Behind a robot's tool flange sits a plate that takes the last joint's output and holds the tool electronics. With the joint seam as datum and angles seen with the axis toward the tool, the joint brings a 61.92 mm pilot 2.5 mm high, twelve M3 screws on 74 mm from 0° reaching 6 mm in, and a 3 mm dowel at 345°; at 11 mm the tool flange seats with a 61.92 mm pilot 2 mm long, eight M3 screws on 68 mm from 22.5° reaching 6 mm in, and a 3 mm dowel at 192°, beside a light ring 80 mm outside and 76 mm inside. A 56 mm circuit board lies with its underside at 11 mm, held on a 47 mm circle at four places from 22.5° and fed by wires through the centre; the joint's peak is 70 N m, and 1,500 plates a year face coolant splashes.

Two concentric seats in a plate only 11 mm high call for turning, so this is 6061-T6 bar, turned, drilled and anodised. Each side has a 62 mm seat, 3 mm deep, and a 5 mm web remains between them.

The two rings of M3 threads come from opposite faces and overlap in depth. At their closest they are 5.5 mm apart between centres, which leaves about 2.5 mm of metal, so neither ring needs a thicker plate.

The web has four M2.5 threads for the board, which stands on 3 mm spacers. A 20 mm centre hole passes the wires, and both its edges are chamfered. Outside, the plate is 88.4 mm across at the joint and steps to 80 mm at 8 mm height, flush with the light ring above. A small notch at the seam marks the joint's zero.

The part in CadQuery (millimetres):

```python
"""Tool base."""

import cadquery as cq
from math import cos, radians, sin

LEAD = 0.5  # lead-in chamfer
PILOT_DEPTH = 3
MARK_D, MARK_LENGTH = 1.587, 3  # zero notches at the seams
POST_M = 2.5
PITCH = 0.5  # M3

# Wrist joint
PORT_D = 88.4
M = 3  # structural screws
COUNT = 12
CIRCLE = 74
PILOT = 62

TOOL_RIM = 8
TOOL_BASE = 11
TOOL_D = 80
TOOL_CIRCLE = 68
TOOL_FLOOR = 8
TOOL_BORE = 20
TOOL_BOARD_CIRCLE = 47
TOOL_BOARD_ANGLE = 22.5


def polar(r, angle):
    return r * cos(radians(angle)), r * sin(radians(angle))


def circle_of(d, count, start=0):
    return [polar(d / 2, start + 360 * k / count) for k in range(count)]


def top(z):
    return cq.Plane((0, 0, z), (1, 0, 0), (0, 0, 1))


def under(z):
    return cq.Plane((0, 0, z), (1, 0, 0), (0, 0, -1))


def holes(face, spots, d, depth):
    return cq.Workplane(face).pushPoints(spots).circle(d / 2).extrude(-depth)


def tapped(face, spots, d, depth):
    """Threaded length, and the drilled hole under the tap."""
    return holes(face, spots, d, depth).union(holes(face, spots, d - PITCH, depth + 2 * PITCH))


def dowel_seat(face, spots, d):
    """Reamed seat, and the drilled hole under the reamer."""
    return holes(face, spots, d - 0.02, d + 2).union(holes(face, spots, d - 0.2, d + 2.6))


# (diameter, z) up the outside and up the inside
outside = [(PORT_D - 0.6, 0), (PORT_D, 0.3), (PORT_D, TOOL_RIM - 1), (PORT_D - 2, TOOL_RIM), (TOOL_D, TOOL_RIM), (TOOL_D, TOOL_BASE)]
inside = [(PILOT + 1, 0), (PILOT, LEAD), (PILOT, PILOT_DEPTH), (TOOL_BORE + 1, PILOT_DEPTH), (TOOL_BORE, PILOT_DEPTH + LEAD),
          (TOOL_BORE, TOOL_FLOOR - LEAD), (TOOL_BORE + 1, TOOL_FLOOR), (PILOT, TOOL_FLOOR), (PILOT, TOOL_BASE - LEAD), (PILOT + 1, TOOL_BASE)]

base = (
    cq.Workplane("XZ")
    .polyline([(d / 2, z) for d, z in outside + inside[::-1]])
    .close()
    .revolve(360, (0, 0, 0), (0, 1, 0))
)

# output screws
base = base.cut(tapped(under(0), circle_of(CIRCLE, COUNT), M, 8))
base = base.cut(dowel_seat(under(0), [polar(CIRCLE / 2, 180 / COUNT)], M))

# zero mark
base = base.cut(holes(under(0), [(PORT_D / 2, 0)], MARK_D, MARK_LENGTH))

# flange screws
base = base.cut(tapped(top(TOOL_BASE), circle_of(TOOL_CIRCLE, 8, 22.5), 3, 8))
base = base.cut(dowel_seat(top(TOOL_BASE), [polar(TOOL_CIRCLE / 2, 180 + 12)], 3))

# board screws
base = base.cut(holes(top(TOOL_FLOOR), circle_of(TOOL_BOARD_CIRCLE, 4, TOOL_BOARD_ANGLE), POST_M, TOOL_FLOOR - PILOT_DEPTH))

result = base
```
